This part holds the left track's worm reducer on a mower's frame. Datum: ground midway between the two middle wheels, x rearward, z up, y to the right.

- The frame rail's inner face is y = −336, from z = 228 to 288.
- The reducer's face is at y = −330, its output axis at x = 160, z = 326. It has an 80 mm spigot and M8 threads on a 95 mm circle, at 20, 65, 155 and 200° from rearward, turning upward. Torque peaks at 230 N m.
- A lift pivot's 34 mm collar sits on the rail at x = 278, z = 258.
- A lift actuator's 50 × 25 mm anchor tube joins at x = 48, high up. It brings 3 kN fore and aft at y = −268.
- Two shelves rest at z = 454, on M6 screws at y = −361, x = 135, 265, 335 and 455.

Mud and vibration throughout; 300 a year.

One bent plate can join rail, reducer, actuator and shelves. It is 6 mm S355, laser-cut and folded once. The thickness fills the space between reducer face and rail, and the wall overlaps the rail by 44 mm for welding.

The actuator is the hard load. Its 3 kN acts 62 mm inboard, so it tries to bend the wall sideways with 186 N m. A 44 mm flange along the whole top edge resists that: taken alone, 186 N m / 1,936 mm³ = 96 MPa. The same flange is the shelves' seat and has four M6 threads.

The reducer centres in an 80.4 mm hole and hangs on four M8 bolts. The bolts are unevenly spaced: their common centre lies 17 mm off the output axis, and the spigot has play, so it is not counted on. At peak torque the bolts at 20 and 200° carry most. They lie 50.4 mm from that centre, and the four squared distances add up to 0.0079 m²: 230 × 0.0504 / 0.0079 = 1.5 kN each. The lower edge is notched up to z = 292 around the pivot collar. A window is cut behind the reducer.

The model, in FreeCAD:

```python
"""Left drive plate."""

import math
import FreeCAD as App
import Part
from FreeCAD import Vector

CLEAR = {3: 3.4, 4: 4.5, 5: 5.5, 6: 6.6, 8: 9, 10: 11, 12: 13.5, 16: 17}  # clearance hole for each thread
BEND_R = {1: 1, 1.5: 1.5, 2: 2.5, 3: 4, 4: 5, 5: 6, 6: 8}  # inside radius for each sheet thickness
DRIVE_X, DRIVE_Z = 160, 326
RAIL_H = 60
RAIL_W = 40
RAIL_Z = 258
RAIL_OUT = 376
RAIL_IN, RAIL_TOP = RAIL_OUT - RAIL_W, RAIL_Z + RAIL_H / 2
PLATE_T, PLATE_X, PLATE_TOP, PLATE_FLANGE = 6, (15, 470), 454, 44  # drive plates
PLATE_IN = RAIL_IN - PLATE_T
SHELF_BOLT_Y, BRIDGE_BOLT_X, TRAY_BOLT_X = 361, (135, 265), (335, 455)
CASE_SPIGOT = 80
CASE_PCD = 95
CASE_BOLTS, DRIVE_TILT = (0, 45, 135, 180), 20


def rounded_face(corners, radii):
    """A flat polygon whose corners have these radii."""
    runs = []
    for before, p, after, r in zip(corners[-1:] + corners[:-1], corners, corners[1:] + corners[:1], radii):
        if not r:
            runs.append((p,))
            continue
        u, v = (before - p).normalize(), (after - p).normalize()
        half = u.getAngle(v) / 2
        setback = r / math.tan(half)
        middle = (u + v).normalize() * (r / math.sin(half) - r)
        runs.append((p + u * setback, p + middle, p + v * setback))
    edges = []
    for run, following in zip(runs, runs[1:] + runs[:1]):
        if len(run) == 3:
            edges.append(Part.Arc(*run).toShape())
        if (following[0] - run[-1]).Length > 1e-5:
            edges.append(Part.LineSegment(run[-1], following[0]).toShape())
    return Part.Face(Part.Wire(edges))


def outline(y, corners):
    """An upright outline at y from corners (x, z, radius)."""
    return rounded_face([Vector(x, y, z) for x, z, r in corners], [r for x, z, r in corners])


def polar(r, degrees):
    return r * math.cos(math.radians(degrees)), r * math.sin(math.radians(degrees))


PLATE_HOLES = [polar(CASE_PCD / 2, 180 + DRIVE_TILT - a) for a in CASE_BOLTS]
side = -1

low, (front, rear), flange_y = RAIL_Z - 14, PLATE_X, PLATE_IN + PLATE_FLANGE
wall = [(front, low, 5), (235, low, 5), (250, RAIL_TOP + 4, 10), (306, RAIL_TOP + 4, 10), (321, low, 5), (385, low, 5),
        (rear, PLATE_TOP - 50, 20), (rear, PLATE_TOP, 0), (front, PLATE_TOP, 0)]

# Bent section of wall and flange, trimmed to the outline of the wall
bend_r = BEND_R[PLATE_T]
section = [(PLATE_IN, low, 0), (PLATE_IN, PLATE_TOP, bend_r + PLATE_T), (flange_y, PLATE_TOP, 0),
           (flange_y, PLATE_TOP - PLATE_T, 0), (RAIL_IN, PLATE_TOP - PLATE_T, bend_r), (RAIL_IN, low, 0)]
profile = rounded_face([Vector(front, side * y, z) for y, z, r in section], [r for y, z, r in section])
plate = profile.extrude(Vector(rear - front, 0, 0))
plate = plate.common(outline(side * PLATE_IN, wall).extrude(Vector(0, side * PLATE_FLANGE, 0)))

# Free corners of the flange
corners = [e for e in plate.Edges
           if abs(e.CenterOfMass.y - side * flange_y) < 1e-3 and abs(e.Length - PLATE_T) < 1e-3]
plate = plate.makeFillet(5, corners)

# Spigot, case bolts and window through the wall
start_y = side * (PLATE_IN - PLATE_T)
through = Vector(0, side * 3 * PLATE_T, 0)
cutters = [Part.makeCylinder(CASE_SPIGOT / 2 + 0.2, 3 * PLATE_T, Vector(DRIVE_X, start_y, DRIVE_Z), Vector(0, side, 0))]
for x, z in PLATE_HOLES:
    cutters.append(Part.makeCylinder(CLEAR[8] / 2, 3 * PLATE_T, Vector(DRIVE_X + x, start_y, DRIVE_Z + z), Vector(0, side, 0)))
window = [(255, 325, 14), (385, 325, 14), (425, 410, 14), (255, 410, 14)]
cutters.append(outline(start_y, window).extrude(through))

# Bolt holes in the flange
for x in BRIDGE_BOLT_X + TRAY_BOLT_X:
    cutters.append(Part.makeCylinder(6 / 2, 16, Vector(x, side * SHELF_BOLT_Y, PLATE_TOP - 8)))

result = plate.cut(cutters).removeSplitter()
Part.show(result)
```
